Inside a two-blade rotor head one straight part joins both blade grips and lets each blade's pull of 2.5 kN balance the other's. Starting from the middle, it passes through rubber O-rings of 10 mm bore in the hub, then on each side through spacers and bearings of 10 mm bore, the last of which ends 66 mm from the middle and hands over the pull through its inner ring. Grips and bearings are put on and taken off from both ends for inspection, and the need is 40 a year.

Since everything is threaded on from the ends, the spindle has to be plain all the way, with no shoulder. Ground 10 mm shafting already has the size, finish and hardness that bearings and O-rings want, so it only needs facing, chamfering and tapping.

It is 132 mm long and ends flush with the last bearings. An M6 thread, 13 mm deep, in each end takes a screw and washer that hold the inner ring. The pull puts 2,500 N / 20 mm² = 125 MPa in the screw, besides its tightening. Around the thread the spindle keeps (10² - 6²) x π/4 = 50 mm², or 50 MPa. I leave the middle solid: boring it out would save little and would take strength from the part that holds both blades.

CAD program (OpenSCAD, mm):

```openscad
// Spindle.

$fn = 96;

PITCH = 1.0;  // M6
LEAD_IN = 0.4;
SPINDLE_D = 10;
SPINDLE_HALF = 66;
SPINDLE_THREAD = 13;
SIDES = [1, -1];
eps = 0.01;

// A hole down from the origin.
module hole(d, depth) {
    translate([0, 0, -depth])
        cylinder(d = d, h = depth + eps);
}

// Blind threads, drilled three pitches deeper.
module tapped(m, depth) {
    hole(m, depth);
    hole(m - PITCH, depth + 3 * PITCH);
}

// A bar with its outer edges chamfered.
module bar(d, z0, z1, edge = LEAD_IN) {
    rotate_extrude()
        polygon([
            [0, z0],
            [d / 2 - edge, z0],
            [d / 2, z0 + edge],
            [d / 2, z1 - edge],
            [d / 2 - edge, z1],
            [0, z1]
        ]);
}

module spindle() {
    difference() {
        rotate([0, 90, 0])
            bar(SPINDLE_D, -SPINDLE_HALF, SPINDLE_HALF);
        for (side = SIDES)
            rotate([0, side * 90, 0])
                translate([0, 0, SPINDLE_HALF])
                    tapped(6, SPINDLE_THREAD);
    }
}

spindle();
```
